The robot's lower covers are two half-round ABS shells, 3 mm thick and about 0.35 kg each. Each hangs from the underside of a flat deck at four points, and the screws are turned from above. Design the piece that joins shell to screw; we need 1,600 a year.

Measured from the robot's axis, the M4 screw stands at radius 190 and reaches 7 mm below the deck. The shell's inner face is upright at radius 207. From 5 mm below the deck upward it leans inward at about 33°. Nothing may show or poke through outside.

Expect the odd kick: 100 N on a shell, shared by two points. The covers come off for service, so the thread has to survive repeated use.

Gluing to an ABS shell with nothing visible outside points to ABS, joined with solvent cement. A flat gusset milled from 10 mm plate needs no mould, and its shaped back follows the shell for free. A laser would char the edge that is to be cemented, and ABS gives off hydrogen cyanide under it.

The top edge lies against the deck. The gusset is 14 mm high at its inner end, radius 184, and 34 mm at the wall. The taller back spreads the pull: 50 N on roughly 34 × 10 mm is about 0.15 N/mm². The screw stands 17 mm from the wall, and that lever adds 50 × 17 / (10 × 34² / 6), about 0.44 N/mm², at the ends of the joint. Well-cemented ABS carries several N/mm², so it holds.

ABS threads would wear, so a brass M4 insert, 5 mm across and 8 long, goes into the top edge at radius 190. Its hole is drilled 10 mm deep, which leaves room under the insert. The 10 mm plate keeps 2.5 mm of wall on each side of the insert, and 3.5 mm remains toward the inner end.

The hole is 4.6 mm wide, and the insert is sunk in with heat, so that its knurls bed 0.2 mm deep in the ABS all round. In a hole of 5 mm, just as wide as the insert, they would find nothing to grip: the shell could pull off its screws.

The part in CadQuery (millimetres):

```python
"""Base lug. A gusset whose top takes a threaded insert; its screw is turned from above the deck.
It is drawn lying: x is the radius from the robot's axis, y the height over the floor, and the deck's underside lies at y = MID_Z."""

import cadquery as cq

WALL = 3
BASE_R = 210
SLOT_Z0 = 213
BASE_PROFILE = [(0, 62), (BASE_R, 62), (BASE_R, 207), (201, 221), (0, 221)]
BASE_ROUND = 8
LUG_R = 190
LUG_HIGH = (14, 34)
LUG_T = 10
INSERT = (5, 8)
INSERT_HOLE = 4.6  # narrower than the insert, whose knurls are sunk into its wall with heat
PLATE_R = 200
SHEET_T = 3
MID_Z = SLOT_Z0 - SHEET_T


def drilled(d, depth):
    """A blind hole down from the lug's top, with the drill's point."""
    return (
        cq.Workplane("XY", origin=(LUG_R, MID_Z, LUG_T / 2))
        .polyline([(0, -depth - 0.3 * d), (d / 2, -depth), (d / 2, 0), (0, 0)])
        .close()
        .revolve(360, (0, 0), (0, 1))
    )


inner, (short, long) = LUG_R - 6, LUG_HIGH

# the room within the cover, whose wall the lug's back follows
gap = WALL + 0.1
room = (
    cq.Workplane("XY")
    .polyline(BASE_PROFILE)
    .close()
    .offset2D(-gap)
    .extrude(LUG_T)
    .edges("|Z")
    .edges(cq.selectors.NearestToPointSelector((BASE_R - gap, 206, LUG_T / 2)))
    .fillet(BASE_ROUND - gap)
)

result = (
    cq.Workplane("XY")
    .polyline([(inner, MID_Z - short), (PLATE_R, MID_Z - long), (230, MID_Z - long), (230, MID_Z), (inner, MID_Z)])
    .close()
    .extrude(LUG_T)
    .edges("|Z")
    .edges(cq.selectors.BoxSelector((inner - 1, MID_Z - long - 1, -1), (PLATE_R + 1, MID_Z - short + 1, LUG_T + 1)))
    .fillet(3)
    .intersect(room)
    .cut(drilled(INSERT_HOLE, INSERT[1] + 2))
)
```
